Two handwheels of a burette share one shaft, which drives a gear through an overload clutch. From the middle of the head, it runs in two 6 mm bushes whose inner faces are 22 mm to the left and 12 mm to the right, and each wheel has a 5.5 mm seat from 52 to 64 mm; between the bushes the gear, with a 6.03 mm bore, turns loosely and is pressed with 26 N against a cross pin of 2 x 10 mm, centred 10.8 mm to the right, by a spring of 6.4 mm inside diameter that rests over a shim on a 0.7 mm clip for a 5 mm groove, 21.8 mm to the left. Either wheel may put in 300 N mm, hands are often wet with reagent, the shaft must go in from one side through bushes, gear and spring, and 3,000 are made a year.

One ground diameter of 5.97 mm serves bushes, gear and spring over the whole middle. The ends are turned down and knurled to 5.58 mm, a press fit of 0.08 mm in the wheels. Being thinner than the bushes, the knurls pass through them without scraping. Chamfers of 0.4 mm lead into the wheels, and the shaft is 128 mm long.

The pin's hole is reamed to 1.98 mm, so the 2 mm pin holds by its press fit. The clip's groove is 0.8 mm wide. Pin and clip carry the clutch's 26 N between them. They also keep the shaft in place sideways, as each stands 0.2 mm from its bush.

The groove leaves the thinnest section, 5 mm. There 300 N mm cause 16 x 300 / (π x 5³) = 12 MPa in torsion, far below what the steel bears.

Stainless 303 cuts freely and resists rust under wet fingers better than plain steel.

CAD program (FreeCAD, mm):

```python
"""Wheel shaft."""

import FreeCAD as App
import Part
from FreeCAD import Vector

TIGHT = 0.08  # interference of press fits in plastics
PIN_D = 2
PIN_HOLE = PIN_D - 0.02
SHAFT_D, SHAFT_HALF, WHEEL_BORE, KNURL_L = 5.97, 64, 5.5, 12
SHAFT_TIP = WHEEL_BORE + TIGHT
SHAFT_END = [(SHAFT_HALF - KNURL_L - 2, SHAFT_D / 2), (SHAFT_HALF - KNURL_L - 1, SHAFT_TIP / 2), (SHAFT_HALF - 0.4, SHAFT_TIP / 2), (SHAFT_HALF, SHAFT_TIP / 2 - 0.4)]
CHEEK_LEFT = -23
CHEEK_RIGHT = 13
PIN_AT = CHEEK_RIGHT - 2.2
CLIP_AT = CHEEK_LEFT + 1.2
CLIP_GROOVE = 5
CLIP_GROOVE_W = 0.8


def outline(*points):
    """A closed face through (u, v)."""
    corners = [Vector(u, v, 0) for u, v in points]
    return Part.Face(Part.makePolygon(corners + corners[:1]))


X_AXIS = Vector(1, 0, 0)

shaft = outline(*SHAFT_END, (SHAFT_HALF, 0), (-SHAFT_HALF, 0), *[(-x, r) for x, r in SHAFT_END[::-1]]).revolve(Vector(), X_AXIS, 360)  # both ends are knurled
groove = outline(*[(CLIP_AT + x, r) for x, r in ((0, CLIP_GROOVE / 2), (CLIP_GROOVE_W, CLIP_GROOVE / 2), (CLIP_GROOVE_W, 4), (0, 4))]).revolve(Vector(), X_AXIS, 360)  # for E-clip DIN 6799 5
shaft = shaft.cut(groove)
shaft = shaft.cut(Part.makeCylinder(PIN_HOLE / 2, 10, Vector(PIN_AT, -5, 0), Vector(0, 1, 0)))

result = shaft
Part.show(result)
```
